- Ties a slide's front plate to its push rod, so that the rod can pull the plate yet shift sideways against it.
- Depths from the plate's front face, on the rod axis.
- Plate: open recess 14 mm across from 0.4 to 6.42; behind it a web with a 10.2 mm hole, to 9.
- Rod end: flat face at 9, M10 x 1 thread to 16.5, then an M4 thread from 18 to 24.5.
- Radial float wanted: 0.5 mm. End play on the web: 0.02 mm, set at assembly and then kept.
- Pull 120 N, 0.5 kN at stall, reversing every cycle.
- Visible from the front and reached only from there; level with the recess's mouth.
- 1,000 a year.

I make it a flanged, hollow screw. The 13 mm head leaves 0.5 mm all round in the recess and is 6 mm long, so its face comes level with the mouth. The M10 x 1 thread goes into the rod end, and turning the ring sets the end play.

Between head and thread is a neck, 8.5 mm across and 3 mm long. It stands 0.85 mm clear of the web's hole, so the float is never limited there. Its section, with the 4.5 mm hole through it, is 41 mm²: 12 MPa at 0.5 kN.

An M4 screw through the middle reaches the thread behind and locks the setting. Tightening it pushes the ring inward by the play of the M10 x 1 thread, which can exceed 0.1 mm and would clamp the web. So the end play is set with the screw already snug, and the ring is held with the spanner while the screw is tightened. Its head sinks into a 7.5 mm counterbore, 4 mm deep. Two 1.5 mm holes take a pin spanner.

The head's underside must be square to the thread to bear evenly on the web, so both are turned in one chucking. The ring is in view and handled, so it is 303 stainless, which needs no coating.

The part in CadQuery (millimetres):

```python
"""Coupling ring. It is screwed into the rod end and draws the front plate back; the gap round its head lets the rod find its own centre.
z = 0 is the front face of its head, 0.4 behind the plate's front face; z points to the rear."""

import math
import cadquery as cq

DEBURR = 0.2
RELIEF_DEPTH = 0.75
PIN_DEPTH = 2
RING_D = 13
RING_PINS = 10
RING_PIN_D = 1.5
RING_HEAD_ROOM = 7.5
RING_HEAD_L = 6
RING_NECK_L = 3
RING_THREAD = 10
RING_L = 14.5
RING_SINK = 4
RING_CLEAR = 4.5


def pin_hole(d, point=118):
    """For a pin spanner."""
    tip = PIN_DEPTH + d / 2 / math.tan(math.radians(point / 2))
    return (
        cq.Workplane("XZ")
        .polyline([(0, 0), (d / 2, 0), (d / 2, PIN_DEPTH), (0, tip)])
        .close()
        .revolve(360, (0, 0), (0, 1))
    )


neck, thread_at = RING_THREAD - 2 * RELIEF_DEPTH, RING_HEAD_L + RING_NECK_L
ring = (
    cq.Workplane("XY")
    .circle(RING_D / 2)
    .extrude(RING_HEAD_L)
    .edges("%CIRCLE")
    .chamfer(DEBURR)
    .faces(">Z")
    .workplane()
    .circle(neck / 2)
    .extrude(RING_NECK_L)
    .faces(">Z")
    .workplane()
    .circle(RING_THREAD / 2)
    .extrude(RING_L - thread_at)
    .faces(">Z")
    .edges()
    .chamfer(RELIEF_DEPTH)
    .faces("<Z")
    .workplane()
    .cboreHole(RING_CLEAR, RING_HEAD_ROOM, RING_SINK)
)
for y in (-RING_PINS / 2, RING_PINS / 2):
    ring = ring.cut(pin_hole(RING_PIN_D).translate((0, y, 0)))

result = ring
```
